Job: the catch under a centrifuge lid that a sprung lock bolt snaps into. The same part presses the lid switch.

Measure from the underside of the lid frame, a 2 mm aluminium plate that can be drilled to suit. With the lid shut, the bolt's tongue is 6 mm wide (front to rear) and 12 mm high, and its lower edge lies 25.9 mm below the datum. It needs 0.5 mm of play there, and that height must be adjustable. The switch lever has to be met 31 mm below the datum.

The catch enters through a slot in the deck, 36 mm front to rear and 8 mm wide, whose centre lies 1 mm ahead of the tongue's. The deck's top lies 3 mm below the datum. The catch swings about a hinge 245 mm behind the middle of the tongue and 20 mm above the datum. On closing it pushes the bolt aside over a 30° ramp.

Someone pulling at the locked lid loads it with 124 N. Ethanol may be spilt on it. We need 300 a year.

A U of round wire does both jobs: the bolt enters the loop and the bottom of the loop presses the switch. It is bent from 4 mm stainless 304, which stands spilt ethanol, and then blackened. The round wire slides over the bolt's ramp without a sharp edge.

The legs stand 20 mm apart and the bend has a 10 mm radius, so the loop is 16 mm wide inside, with 5 mm on each side of the tongue. Outside it measures 24 mm. That leaves 7 mm of slot in front and 5 mm behind for the swing, and 2 mm on either flank.

The legs take M4 threads, with thin nuts above and below the frame. These set the height, and with it the 0.5 mm of play. The lower ones must be thin: at 2.2 mm they stay 0.8 mm above the deck, where an ordinary M4 nut of 3.2 mm would dip 0.2 mm into the slot and its corners, up to 8.1 mm apart, could catch the edges.

The tongue's edges bear 3 mm from the middle, 7 mm inside each leg. At 62 N a side the bottom of the loop sees at most 62 × 7 = 434 N mm, or 434 / 6.3 = 69 MPa, about a third of the yield strength.

The part in CadQuery (millimetres):

```python
"""Strike, legs up.

z = 0 is the centre of the bend, 19 mm below the underside of the lid frame.
BASE, DECK, STRIKE_Z and STRIKE_TOP are heights above the bench.
"""

import cadquery as cq

BASE = 15  # height of the machine's feet
DECK = BASE + 260
STRIKE_R = 10
STRIKE_Z = DECK - 16
STRIKE_D = 4
STRIKE_TOP = DECK + 9

leg = STRIKE_TOP - STRIKE_Z
path = (
    cq.Workplane("XZ")
    .moveTo(-STRIKE_R, leg)
    .lineTo(-STRIKE_R, 0)
    .threePointArc((0, -STRIKE_R), (STRIKE_R, 0))
    .lineTo(STRIKE_R, leg)
)
strike = (
    cq.Workplane("XY", origin=(-STRIKE_R, 0, leg))
    .circle(STRIKE_D / 2)
    .sweep(path)
)

result = strike
```
